A sweeper's litter hopper needs its front and bottom. The hopper swings 115° rearward to empty. Datum: its hinge axis, 790 above the road; x forward, z up.

- Side plates stand 720 apart. The top plate's underside lies at z = 14, with its front edge at x = 373. The back sheet starts at x = −37, z = −630.
- Litter enters through an opening 660 wide and 120 high, whose lower edge lies at x = 433, z = −244. Round it a foam seal, 22 wide, begins 6 outside the opening. The seal's plane leans back by 13° and needs a flat face.
- A round axle casing, radius 95, lies about x = 480, z = −615.
- Nothing may come closer than 80 to the road in the swing.
- Wet litter and sand, 150 kg. 100 a year.

Wet grit would soon scratch through a coating, so this is bare 304 stainless, 1.52 mm thick, laser cut and bent in one piece. Only its edges are welded.

The shape follows from the swing. A bottom that ran level to a square front corner would hit the axle casing, and its corner would pass 768 mm below the hinge, 22 mm over the road. I cut the corner off with a sloping wall. The lowest bend then lies at x = 245, z = −630, which is 676 mm from the hinge and clears the road by more than 110.

The front wall leans back 13° to match the seal. The opening starts 35 mm above the upper bend, since seal and gap take 28 mm and the face there must be flat.

With 1,500 N spread over it, the level part, 282 mm long, sees about 130 MPa if its edges are held fast, and up to 190 MPa if they give. That is close to the 210 MPa at which 304 yields.

The part in build123d (millimetres):

```python
"""Hopper floor. The origin lies on the road under the axle, so the hinge axis is at x = -480, z = 790."""

import math
from build123d import *

THIN = 1.52
STOUT = 6.35
FENDER_X = -335
FENDER_Z = 400
FENDER_R = 305
MID_Z = 812
DUCT_HALF = 360
HOPPER_TOP = MID_Z - STOUT
HOPPER_FLOOR = 160
HOPPER_FRONT = -107
HOPPER_BACK = -500
HOPPER_KNEE = 512
HOPPER_TOE_X = -235
HOPPER_LEAN = 13
KNEE_X = HOPPER_FRONT + (HOPPER_TOP - THIN - HOPPER_KNEE) * math.tan(math.radians(HOPPER_LEAN))
MOUTH_HALF = 330
MOUTH_VS = (35, 155)
X, Y, Z = Vector(1, 0, 0), Vector(0, 1, 0), Vector(0, 0, 1)


def polar(r, angle):
    return r * math.cos(math.radians(angle)), r * math.sin(math.radians(angle))


def at(origin, z=Z, x=None):
    """The place whose own z (and x) point these ways."""
    return Plane(origin, x_dir=x or (X if abs(Vector(z).normalized().X) < 0.001 else Z.cross(Vector(z))), z_dir=z).location


def outline(corners):
    """A face through corners (x, y) or (x, y, radius)."""
    with BuildSketch() as sketch:
        with BuildLine():
            FilletPolyline([c[:2] for c in corners], radius=[c[2] if len(c) > 2 else 0 for c in corners], close=True)
        make_face()
    return sketch.sketch


def shifted(line, by):
    """An open line of corners, moved to its left; the radii stay concentric."""
    points, moved = [Vector(*c[:2]) for c in line], []
    for k, p in enumerate(points):
        a = (p - points[k - 1] if k else points[1] - p).normalized()
        b = (points[k + 1] - p).normalized() if k + 1 < len(points) else a
        q = p + Z.cross(a + b) * (by / (1 + a.dot(b)))
        moved.append((q.X, q.Y, line[k][2] - math.copysign(1, a.cross(b).Z) * by) if len(line[k]) > 2 else (q.X, q.Y))
    return moved


def folded(line, t):
    """The section of a bent sheet of thickness t that lies to the left of a line. A corner's radius is the inside one: t, unless given."""
    points, face = [Vector(*c[:2]) for c in line], [line[0]]
    for k in range(1, len(line) - 1):
        left = (points[k] - points[k - 1]).cross(points[k + 1] - points[k]).Z > 0
        face.append((*line[k][:2], (line[k][2] if len(line[k]) > 2 else t) + t * left))
    face.append(line[-1])
    return outline(face + shifted(face, t)[::-1])


def oblong(x0, y0, x1, y1, r=3):
    return [(x0, y0, r), (x1, y0, r), (x1, y1, r), (x0, y1, r)]


MOUTH = at((KNEE_X, 0, HOPPER_KNEE), X.rotate(Axis.Y, -HOPPER_LEAN), Y)  # on the inside of the hopper's front wall: own y runs up it, own z forward, out of the hopper


def mouth(grow=0):
    return -MOUTH_HALF - grow, MOUTH_VS[0] - grow, MOUTH_HALF + grow, MOUTH_VS[1] + grow


HOPPER_R = FENDER_R - 4
HOPPER_CHEEK = math.degrees(math.acos((FENDER_X - HOPPER_BACK) / HOPPER_R))
HOPPER_HEEL = math.degrees(math.asin((FENDER_Z - HOPPER_FLOOR) / HOPPER_R))


def hopper_back_line():
    """The back sheet's line, from the floor's rear edge up to the top plate."""
    def on(r, a):
        return FENDER_X - polar(r, a)[0], FENDER_Z + polar(r, a)[1]

    high, low = HOPPER_CHEEK - 3, -HOPPER_HEEL + 3
    corner, run = on(HOPPER_R / math.cos(math.radians(high - low) / 2), (high + low) / 2), on(HOPPER_R, high)
    knee = (HOPPER_BACK, run[1] + (HOPPER_BACK - run[0]) / math.tan(math.radians(high)))
    end = on(HOPPER_R, low)
    return [(end[0] + (end[1] - HOPPER_FLOOR) * math.tan(math.radians(-low)), HOPPER_FLOOR), (*corner, HOPPER_R), (*knee, 4), (HOPPER_BACK, HOPPER_TOP - THIN - 1)]


HOPPER_FLOOR_LINE = [(HOPPER_FRONT, HOPPER_TOP - THIN), (KNEE_X, HOPPER_KNEE, 4), (HOPPER_TOE_X, HOPPER_FLOOR, 4), (hopper_back_line()[0][0], HOPPER_FLOOR)]

with BuildPart() as part:
    with BuildSketch(Plane.XZ):
        add(folded(HOPPER_FLOOR_LINE, THIN))
    extrude(amount=DUCT_HALF, both=True)
    with BuildSketch(Plane(MOUTH)):
        add(outline(oblong(*mouth(), 5)))
    extrude(amount=10, both=True, mode=Mode.SUBTRACT)

result = part.part
```
